Rim for the wheel of a teaching car: four a car, 40,000 a year. Children push it on and pull it off by hand. Measure from the wheel's middle plane, outward positive.

The acetal drive shaft is 5.4 mm across and ends at -7.8. Its last 8 mm has two flats, 3.7 mm apart at their root, and all faces taper 0.6 degrees toward the end. The gearbox face is at -16.7. Two bolt heads on it, 19.6 to 25.2 mm from the shaft's axis, reach -14.3, and a boss 9 to 13.4 mm from the axis reaches -14.7.

The rubber tyre is 65 mm across and 26 mm wide. Its two beads are 2.2 mm thick, with a free bore of 50.8 mm, and they are stretched on. Between them it is hollow, and the tread's inner face is 60.6 mm across. The tyre must neither creep inward nor let the tread fold in.

Loads on one wheel: 2.7 N down, 1.8 N sideways at the floor, and 0.08 N m with the motor stalled.

The fit on the shaft decides whether this wheel works. A plain press fit in moulded plastic would be loose or immovable with small changes in size. So the bore clears the shaft by 0.12 mm, and four tapered ribs, 0.2 mm tight across each pair, crush to fit. The torque goes through the flats: 80 N mm over 7.8 mm of length presses with about 2 MPa on average.

The hub starts at -15.6, clear of the gearbox face by 1.1 mm. The barrel starts at -13, clear of the bolt heads by 1.3 mm. Past the shaft's end a narrower core stops the shaft and saves the hub from being solid. The wall there is still 2.7 to 3.1 mm, about twice the spokes' walls, so it cools last and may sink; nothing fits on it there.

Each bead sits on a 52 mm seat at the edge. A band 0.8 mm higher stops it from moving inward. A flange in the middle ends 0.4 mm under the tread and catches it if it sags. The outside grows toward that flange, so the mould parts there without slides.

Five spokes, 7 mm deep and hollow behind, join hub and barrel with walls of 1.4 mm at the front and 1.4 to 1.9 mm at the flanks. It is moulded in ABS.

CAD program (CadQuery, mm):

```python
"""Rim."""

from math import cos, pi, radians, sin, tan
import cadquery as cq

DRAFT = 0.6
WHEEL_D = 65
WHEEL_W = 26
TRACK = 124
TYRE_WALL = 2.2
TYRE_GIVE = 0.4
RIM_D, RIM_WALL, RIM_WELL_D, RIM_RING, RIM_LIP, RIM_BAND = 52, 1.4, 43, 1.3, 2, 0.9
SPOKES, SPOKE_TIP, SPOKE_VALLEY, SPOKE_DEPTH, SPOKE_WALL = 5, 4.2, 11.5, 7, 1.3
DISH_D, DISH_DEPTH, HUB_D, HUB_CAP_D = 18, 3, 8.4, 7.4
HUB_PLAY, HUB_PRESS, HUB_RIB, HUB_RIB_TIP, HUB_LEAD = 0.12, 0.2, 0.6, 0.1, 1  # four tapered crush ribs in the bore; the wheel goes on with about 55 N
CASE_HALF = 9.4
CASE_WALL = 1.2
CASE_ROOM = CASE_HALF - CASE_WALL
SHAFT_D = 5.4
SHAFT_FLATS = 3.7
SHAFT_L = 36.6
FLAT_L = 8
END_PLAY = 0.15
BLOCK_T = 6
BLOCK_X = 23.5
CASE_X = BLOCK_X + BLOCK_T / 2 + CASE_HALF
WHEEL_OUT = TRACK / 2 - CASE_X


def cone(bottom, top, height, z=0.0):
    """A cone standing on height z, by its two radii."""
    return cq.Workplane(obj=cq.Solid.makeCone(bottom, top, height, cq.Vector(0, 0, z)))


def polar(radius, angle):
    return radius * cos(angle), radius * sin(angle)


def star(depth, inset=0.0):
    """The five spokes, narrower on each flank by somewhat more than inset."""
    half, reach = pi / SPOKES, RIM_WELL_D / 2 + 0.8 - 1.5 * inset
    tip = (SPOKE_TIP / 2 - inset) / reach
    valley = SPOKE_VALLEY - 1.3 * inset
    corners = [p for k in range(SPOKES) for p in (polar(reach, 2 * k * half - tip), polar(reach, 2 * k * half + tip), polar(valley, (2 * k + 1) * half))]
    return cq.Workplane("XY", origin=(0, 0, SPOKE_BACK)).polyline(corners).close().extrude(depth, taper=2)


RIM_FACE = WHEEL_W / 2
SPOKE_FACE = RIM_FACE - RIM_LIP
SPOKE_BACK = SPOKE_FACE - SPOKE_DEPTH
HUB_END, HUB_STOP = SHAFT_L / 2 - FLAT_L + 0.2 - WHEEL_OUT, SHAFT_L / 2 - WHEEL_OUT


def dish_cone(grown, z):
    """The dish in the middle of the spokes, or the wall round it."""
    return cone(DISH_D / 2 - 2.2 + grown, DISH_D / 2 - 0.4 + grown, DISH_DEPTH + 0.6 * grown, z)


def hub_bore():
    """Clear of the shaft but for a tapered rib on each flat and on each round side."""
    lean, start, root = tan(radians(DRAFT)), WHEEL_OUT + HUB_END + HUB_LEAD, SHAFT_L / 2 - FLAT_L
    height = (HUB_PLAY + HUB_PRESS) / 2
    shaft = {0: SHAFT_D / 2 - (start - CASE_ROOM + END_PLAY) * lean, 90: SHAFT_FLATS / 2 - (start - root) * lean}
    bore = shaft_end(-HUB_PLAY)
    for turn in (0, 90, 180, 270):
        crest = shaft[turn % 180] - HUB_PRESS / 2
        corners = [(crest, HUB_RIB_TIP / 2), (crest, -HUB_RIB_TIP / 2), (crest + 2 * height, -HUB_RIB / 2), (crest + 2 * height, HUB_RIB / 2)]
        outline = cq.Wire.makePolygon([cq.Vector(x, y, start) for x, y in corners], close=True)
        rib = cq.Solid.extrudeLinear(outline, [], cq.Vector(-lean * FLAT_L, 0, FLAT_L))
        bore = bore.cut(cq.Workplane(obj=rib).rotate((0, 0, 0), (0, 0, 1), turn))
    return bore


def shaft_end(less=0.0):
    """One end of the output shaft with its two flats, smaller by less."""
    neck, lean = CASE_ROOM - END_PLAY, tan(radians(DRAFT))
    flat, root = (SHAFT_FLATS - less) / 2, SHAFT_L / 2 - FLAT_L
    side = (
        cq.Workplane("YZ")
        .polyline([(flat, root), (SHAFT_D, root), (SHAFT_D, SHAFT_L / 2), (flat - FLAT_L * lean, SHAFT_L / 2)])
        .close()
        .extrude(SHAFT_D, both=True)
    )
    end = cone((SHAFT_D - less) / 2, (SHAFT_D - less) / 2 - (SHAFT_L / 2 - neck) * lean, SHAFT_L / 2 - neck, neck)
    return end.cut(side).cut(side.mirror("XZ"))


r, well, lean = RIM_D / 2, RIM_WELL_D / 2, tan(radians(DRAFT))
bead, crown = RIM_FACE - TYRE_WALL, WHEEL_D / 2 - TYRE_WALL - TYRE_GIVE
dish_floor = SPOKE_FACE - DISH_DEPTH

# Spokes, hollow from behind, and the dish in their middle
rim = (
    star(SPOKE_DEPTH)
    .cut(star(SPOKE_DEPTH - RIM_WALL, SPOKE_WALL))
    .union(dish_cone(RIM_WALL, dish_floor - RIM_WALL))
    .cut(dish_cone(0, dish_floor))
    .union(cone(HUB_CAP_D / 2, HUB_CAP_D / 2 - 0.3, DISH_DEPTH - 0.6, dish_floor))
)

# Barrel: a seat for each bead, a band between them, a flange under the tread, and the stepped lip
outside = [(r, RIM_FACE), (r, bead), (r + RIM_BAND - bead * lean, bead), (r + RIM_BAND, 0.8), (crown, 0.7)]
shelf = SPOKE_FACE + 0.4
inside = [(r - RIM_WALL, -RIM_FACE), (r - RIM_WALL - 0.3, shelf - RIM_WALL), (well + RIM_RING - 0.1, shelf - RIM_WALL), (well + RIM_RING - 0.2, SPOKE_BACK),
          (well - 0.2, SPOKE_BACK), (well, shelf), (r - RIM_WALL - 0.5, shelf), (r - RIM_WALL - 0.2, RIM_FACE)]
barrel = (
    cq.Workplane("XZ")
    .polyline([*inside, *outside, *[(x, -z) for x, z in outside[::-1]]])
    .close()
    .revolve(360, (0, 0, 0), (0, 1, 0))
)
rim = rim.union(barrel)

# Hub, pressed on the flats of the shaft
rim = (
    rim.union(cone(HUB_D / 2, HUB_D / 2 + 0.25, dish_floor - RIM_WALL - HUB_END, HUB_END))
    .cut(cone(SHAFT_FLATS / 2 - 0.3, SHAFT_FLATS / 2 - 0.5, dish_floor + 0.6 - HUB_STOP, HUB_STOP))
    .cut(hub_bore().translate((0, 0, -WHEEL_OUT)))
)
mouth = rim.faces("<Z").val().innerWires()[0]
rim = rim.newObject(mouth.Edges()).chamfer(0.3)

result = rim
```
